This part joins the motor and gearbox of one vehicle wheel and slides with them, 2 mm down and 8 mm up from rest, on two upright 16 mm rods, ground to 15.8 mm for play in the bushes, 89 mm either side of the axle, in bought bushes 18 mm outside and 20 mm long. From the rods' plane the gearbox (56 mm spigot 24 long, four M6 on a 59 mm square) seats 15 mm outboard, the motor (56 mm spigot 5 long, four M5 threads on 80 x 70 mm, screwed from the wheel's side) seats 15 mm inboard, and the chassis wall starts 17 mm outboard, with a window 92 mm square, its middle 3 mm above the axle at rest, for the gearbox and the motor's screws; two 22 mm springs, 55 mm long at rest, press down 58 mm either side of the axle from seats 123 mm above it, and rubber stops wait 47 mm below and 113 mm above. It bears 720 N up to 162 mm outboard, 200 N sideways at the floor, 100 mm below the axle, and 66 N m of torque; 400 a year.

The stops and travel fix a height of 150 mm, and I use all of it for guidance. With a bush at each end of both rod bores, the bushes stand 129 mm apart. Under the wheel's upright load alone, the worst lever ratio is 162 / 129 = 1.3, below the usual sticking limit of 2. With the side thrust, a lower bush takes about 600 N, or 1.9 MPa. The full torque adds up to 66 / 0.1 = 660 N along the floor, which brings the worst bush to about 1030 N, or 3.2 MPa, still little for a PTFE-lined bush. The four bushes of a wheel then bear 2700 N in all, as they would at a lever ratio of 2700 / (2 x 720) = 1.9, only just below the limit.

The part is milled from 6061-T6 and anodised. One 56 mm bore runs right through, so gearbox and motor centre in the same hole. The springs sit in 23 mm pockets, 37 mm deep, which leave 3.5 mm of wall on each face.

The motor's screw heads are sunk 16 mm, with 14 mm of metal under them. The gearbox's M6 threads are 14 mm deep. A slot of 80 x 36 mm above the motor takes out 0.2 kg that the springs would otherwise have to control.

The model, in build123d:

```python
"""Carrier. Holds gearbox and motor in line in one bore, and slides on two rods. Both are screwed on from the wheel's side.

The origin is on the axle's line in the motor's face, 15 mm inboard of the rods' plane; y points up and z outboard.
"""

from functools import cache
from build123d import *

PITCH = {3: 0.5, 4: 0.7, 5: 0.8, 6: 1.0, 8: 1.25, 12: 1.5}
CLEAR = {3: 3.4, 4: 4.5, 5: 5.5, 6: 6.6, 8: 9.0}
COUNTERBORE = {5: 9.5, 6: 11.0}
LEAD_IN = 0.5  # chamfer on bores and spigots
WHEEL_R = 100
AXLE_Z = WHEEL_R
BUMP = 8
ROD_X = 89
CARRIER_L, CARRIER_T, CARRIER_H, CARRIER_CORNER, CARRIER_BORE, CARRIER_THREAD = 206, 30, 150, 4, 56, 14
CARRIER_BELOW = 45
CARRIER_ABOVE = CARRIER_H - CARRIER_BELOW
CARRIER_WINDOW, CARRIER_WINDOW_UP = (80, 36), 74
UPPER_STOP_H = 8
BRIDGE_Z = AXLE_Z + CARRIER_ABOVE + BUMP + UPPER_STOP_H
SPRING_L = 55
SPRING_X, SPRING_POCKET, SPRING_SEAT = 58, 23, 2
SPRING_Z = BRIDGE_Z + SPRING_SEAT - SPRING_L
WRAPPED_BUSH_OD = 18  # housing bore
GEAR_BOLTS = 59
MOTOR_BOLTS, MOTOR_SCREW_SINK = (80, 70), 16  # sunk in the carrier's outer face; their heads pass the chassis's window over the whole travel
SIDES = (-1, 1)
DOWN = (Align.CENTER, Align.CENTER, Align.MAX)


def half_section(*points):
    """A sketch to revolve about z, from (radius, z)."""
    with BuildSketch(Plane.XZ) as half:
        Polygon(*points, align=None)
    return half.sketch


def seat(point, way):
    """A place whose z points along way."""
    return Location(Plane(origin=point, z_dir=way))


def grid_of(dx, dy):
    return [(sx * dx / 2, sy * dy / 2) for sx in SIDES for sy in SIDES]


@cache
def tapped(d, depth):
    """A blind thread under z = 0, drilled three pitches deeper."""
    with BuildPart() as hole:
        Cylinder(d / 2, depth, align=DOWN)
        Cylinder(core_drill(d) / 2, depth + 3 * PITCH[d], align=DOWN)
    return hole.part


def core_drill(d):
    return round(d - PITCH[d] + 0.01, 1)


@cache
def seat_bore(d, depth):
    """A bore under z = 0 with its lead-in."""
    with BuildPart() as bore:
        revolve(half_section((0, -depth), (d / 2, -depth), (d / 2, -LEAD_IN), (d / 2 + LEAD_IN, 0), (0, 0)), Axis.Z)
    return bore.part


def carrier_outline():
    with BuildSketch() as outline:
        with Locations((0, -CARRIER_BELOW)):
            Rectangle(CARRIER_L, CARRIER_H, align=(Align.CENTER, Align.MIN))
        chamfer(outline.vertices(), CARRIER_CORNER)
    return outline.sketch


with BuildPart() as carrier:
    with BuildSketch():
        add(carrier_outline())
        with Locations((0, CARRIER_WINDOW_UP)):
            SlotOverall(*CARRIER_WINDOW, mode=Mode.SUBTRACT)
    extrude(amount=CARRIER_T)
    with Locations(Location((0, 0, CARRIER_T)), Rot(180, 0, 0)):
        add(seat_bore(CARRIER_BORE, CARRIER_T / 2), mode=Mode.SUBTRACT)
    with Locations((0, 0, CARRIER_T)):
        with Locations(*grid_of(GEAR_BOLTS, GEAR_BOLTS)):
            add(tapped(6, CARRIER_THREAD), mode=Mode.SUBTRACT)
        with Locations(*grid_of(*MOTOR_BOLTS)):
            CounterBoreHole(CLEAR[5] / 2, COUNTERBORE[5] / 2, MOTOR_SCREW_SINK, CARRIER_T)
    with Locations(*[seat((s * ROD_X, y, CARRIER_T / 2), (0, y, 0)) for s in SIDES for y in (-CARRIER_BELOW, CARRIER_ABOVE)]):
        add(seat_bore(WRAPPED_BUSH_OD, CARRIER_H / 2), mode=Mode.SUBTRACT)
    with Locations(*[seat((s * SPRING_X, CARRIER_ABOVE, CARRIER_T / 2), (0, 1, 0)) for s in SIDES]):
        add(seat_bore(SPRING_POCKET, AXLE_Z + CARRIER_ABOVE - SPRING_Z), mode=Mode.SUBTRACT)

result = carrier.part
```
